Two identical pistons, half a turn apart in an 83 mm bore, turn a central pinion (module 1.5, 22 teeth, 20 degrees, its teeth from 18 mm below to 27 mm above the bore axis, one pointing straight at each rack when shut) by 90 degrees. Air at up to 8 bar pushes each outward with 4.3 kN against 1.5 to 2.3 kN of springs, so a jammed valve puts 2.8 kN on its teeth; the stroke is 25.9 mm, and the stops may add 1.4 mm at either end. When shut, a 70 mm spring retainer rests on it 34.5 mm from the pinion axis, and at the outer limit a fixed M6 bolt head on the bore axis comes 1.5 mm below that seat, and a cap closes the bore 72 mm from the pinion axis, with a recess 82 mm across for the skirt; it also carries an O-ring of 77 x 3.5 mm, an acetal band 1.5 mm thick and 4 mm wide, and behind the teeth a guide pad with two 3 mm pegs 14 mm apart along the rack, and 6,000 a year must each last a million cycles.

Head, rack and gussets are one A380 die casting, which pays at 6,000 a year. The head and grooves are then turned and the teeth cut.

At the outer limit the pinion axis lies 58.9 mm from the piston's face, so the rack is 59.5 mm long. When shut it therefore ends 3.5 mm from the other piston, and 0.6 mm at the furthest inward setting. That holds the floor to 3 mm where the other rack arrives; over most of the rest it is 5 mm. Whether the floor bears 8 bar is to be tested.

The teeth pull 16.5 mm off the axis, a moment of 2,800 x 16.5 = 46 N m, so two gussets tie the rack to the floor. A web behind the teeth carries the guide pad.

The band stands 0.2 mm proud of the 82.4 mm head and keeps aluminium off the bore. The O-ring's groove leaves 2.9 mm, a squeeze of 17 per cent. A dimple 2 mm deep clears the bolt head by 0.5 mm.

The 78 mm skirt enters the cap's recess, but the head doesn't. At the outer limit a 13 mm head would end 71.86 mm from the pinion axis, 0.14 mm short of the cap, and play in the teeth takes 0.1 mm of that, so a slightly long casting would strike the cap before the stop. The head is therefore faced to 12.7 mm, which keeps it 0.34 mm off the cap after that play and leaves a land of 0.7 mm beside the band's groove.

The part in build123d (millimetres):

```python
"""Piston. The origin is on the bore axis, level with the head's rim on the pinion's side, from which the thicker floor stands 2 mm proud; z points outward and y up, parallel to the pinion axis, which lies at z = -31.5 when shut."""

from math import pi, radians, tan
from build123d import *

CUT = Mode.SUBTRACT
ON, UNDER = (Align.CENTER, Align.CENTER, Align.MIN), (Align.CENTER, Align.CENTER, Align.MAX)
DRAFT, STOCK = 1.5, 0.4  # on castings; machining stock on die and investment castings
BORE = 83
MODULE = 1.5
TEETH = 22
BACKLASH = 0.1
PITCH_R = MODULE * TEETH / 2
PISTON_X, PISTON_D, PISTON_L, PISTON_FLOOR, SKIRT_D, SKIRT_L = 31.5, 82.4, 12.7, 3, 78, 5.3  # the head is faced to its length, to stay clear of the cap
PISTON_PAD, PISTON_DIMPLE = (39.5, 12, 2), 14  # the floor is thicker except where the other rack arrives: radius, edge, height
PISTON_GROOVES = [(77.2, 1.8, 4.7), (79.8, 7.8, 4.2)]  # O-ring, band
RACK_L, RACK_W, RACK_T, RACK_FRONT, RACK_BACK, RACK_DRAFT = 59.5, 36, 7.5, PITCH_R - 1.9, 38.8, 0.7
RACK_GAPS = [-PISTON_X + k * pi * MODULE for k in range(-6, 4)]
GUIDE_AT = -46
GUIDE_PEGS = (-7, 7)
PEG_D = 3
PEG_L = 4
GUIDE_SEAT = Plane((-RACK_BACK - GUIDE_AT * tan(radians(RACK_DRAFT)), 0, GUIDE_AT), (0, 1, 0), (-1, 0, -tan(radians(RACK_DRAFT))))


def holes(plane, places, d, depth):
    with Locations(plane), Locations(*places):
        Cylinder(d / 2, depth, align=UNDER, mode=CUT)


def bosses(places, d, root, tip, draft=DRAFT, mode=Mode.ADD):
    """Drafted round bosses along z, d across at the tip."""
    with Locations(*[Plane((x, y, root), z_dir=(0, 0, tip - root)) for x, y in places]):
        Cone(d / 2 + abs(tip - root) * tan(radians(draft)), d / 2, abs(tip - root), align=ON, mode=mode)


def revolved(points, axis=Axis.Z, mode=Mode.ADD):
    """Revolves (radius, height) points; a third number rounds that corner."""
    with BuildSketch(Plane.XZ if axis == Axis.Z else Plane.XY) as half:
        add(outline(points))
    revolve(half.sketch, axis, mode=mode)


def outline(points):
    with BuildSketch() as sketch:
        Polygon(*[p[:2] for p in points], align=None)
        for x, y, r in (p for p in points if len(p) == 3):
            fillet(sketch.vertices().sort_by_distance((x, y, 0))[0], r)
    face = sketch.face()
    return face if face.normal_at().Z > 0 else -face


def grooves(rows, outside):
    for root, start, width in rows:
        revolved([(root / 2, start), (outside, start), (outside, start + width), (root / 2, start + width)], mode=CUT)


def piston_casting():
    r, end = PISTON_D / 2 + STOCK, PISTON_L + SKIRT_L
    with BuildPart() as part:
        revolved([(0, 0), (r, 0), (r + 0.35, PISTON_L + STOCK), (SKIRT_D / 2, PISTON_L + STOCK), (SKIRT_D / 2 - 0.2, end), (36.6, end), (36, PISTON_FLOOR, 0.8), (0, PISTON_FLOOR)])
        reach, edge, height = PISTON_PAD
        with BuildSketch():
            Circle(reach)
            split(bisect_by=Plane.YZ.offset(edge), keep=Keep.BOTTOM)
        extrude(amount=-height, taper=5)
        bosses([(0, 0)], PISTON_DIMPLE, PISTON_FLOOR, PISTON_FLOOR - height, 15, CUT)  # room for the tie bolt's head
        back, w = -RACK_FRONT - RACK_T, RACK_W / 2
        side = [(-RACK_FRONT, w, 1.2), (back, w, 1.2), (back, 2.2, 1), (7 - RACK_BACK, 2.2), (5 - RACK_BACK, 4), (-RACK_BACK, 4, 1.2)]
        with BuildSketch():
            add(outline(side + [(x, -y, *edge) for x, y, *edge in reversed(side)]))
        extrude(amount=-RACK_L, taper=RACK_DRAFT)
        with BuildSketch(), Locations((-3, 10), (-3, -10)):  # gussets
            Rectangle(26, 4.5)
        gussets = extrude(amount=-12, taper=3, mode=Mode.PRIVATE)
        add(split(gussets, Plane((9, 0, 0), z_dir=(-1, 0, 2)), mode=Mode.PRIVATE))
    return part.part


with BuildPart() as part:
    add(piston_casting())
    grooves([(PISTON_D, 0, PISTON_L), (SKIRT_D, PISTON_L, STOCK), *PISTON_GROOVES], BORE)
    half = lambda depth: pi * MODULE / 4 + BACKLASH / 2 - depth * tan(radians(20))
    with BuildSketch(Plane.XZ), Locations(*[(-PITCH_R, z) for z in RACK_GAPS]):
        add(outline([(-depth, s * half(depth)) for depth, s in ((-2, 1), (1.25 * MODULE, 1), (1.25 * MODULE, -1), (-2, -1))]))
    extrude(amount=RACK_W, both=True, mode=CUT)
    holes(GUIDE_SEAT, [(0, y) for y in GUIDE_PEGS], PEG_D, PEG_L + 1)

result = part.part
```
